Needed: 150 a year, for the joint between a cast arm and the door that carries it, outdoors.
- Datum: centre of the joint, y across, z up.
- Arm flange: 102 × 158 mm, corners R8. It bears on a 4 mm wide rim and on lands round its screws. At the bottom centre a notch 20 mm wide breaks the rim, to drain the arm.
- Door pad: flat, machined, the same size.
- Four M8 screws at (±39, ±60). Round each, a steel washer 16 mm across and 1.6 mm thick lies in the joint and carries the clamp force.
- A 16 mm threaded gland end stands 3 mm out of the door at the centre, with an 8 mm cable through it.
- The joint must keep rain out and not creep loose.

The washers fix the closed joint at 1.6 mm, so the sheet's thickness alone sets the squeeze. At 2 mm it is pressed by 0.4 mm, or 20 %: enough to follow two machined faces. Over the drain notch nothing presses it: water in the arm runs out there, and the gland's own sealing washer keeps it out of the door. The screws stay tight because their force goes through steel and not through rubber.

EPDM stands sun, ozone and water. The outline is 101 × 157 mm with R8 corners, half a millimetre inside the flange all round, so nothing shows or catches.

Four 17 mm holes take the 16 mm washers with half a millimetre of play all round. That places them but does not hold them, and on the upright door they would drop out. So the screws go through the arm's flange first, and washers and sheet hang on their ends, which stand out 15 mm, while the arm is offered up. The centre hole is 34 mm, 9 mm clear of the gland's thread all round, and still well inside the bearing rim.

The piece is laser cut from sheet.

The model, in FreeCAD:

```python
"""Arm gasket, drawn flat: x here is the joint's y (across), y is its z (up), and z is the thickness."""

import FreeCAD as App
import Part
from FreeCAD import Vector

FLANGE_W = 102
FLANGE_H = 158
FLANGE_R = 8
FLANGE_BOLTS = [(y, z) for z in (60, -60) for y in (-39, 39)]
ARM_GASKET_T = 2
ARM_GASKET_HOLE = 34
GASKET_STOP_HOLE = 17


def holes(places, d, t):
    return [Part.makeCylinder(d / 2, t, Vector(x, y, 0)) for x, y in places]


def rounded_plate(w, h, r, t):
    plate = Part.makeBox(w, h, t, Vector(-w / 2, -h / 2, 0))
    corners = [
        e for e in plate.Edges
        if e.BoundBox.ZLength > t / 2
    ]
    return plate.makeFillet(r, corners)


t = ARM_GASKET_T

sheet = rounded_plate(FLANGE_W - 1, FLANGE_H - 1, FLANGE_R, t)
sheet = sheet.cut(
    holes([(0, 0)], ARM_GASKET_HOLE, t) + holes(FLANGE_BOLTS, GASKET_STOP_HOLE, t)
)

result = sheet
Part.show(result)
```
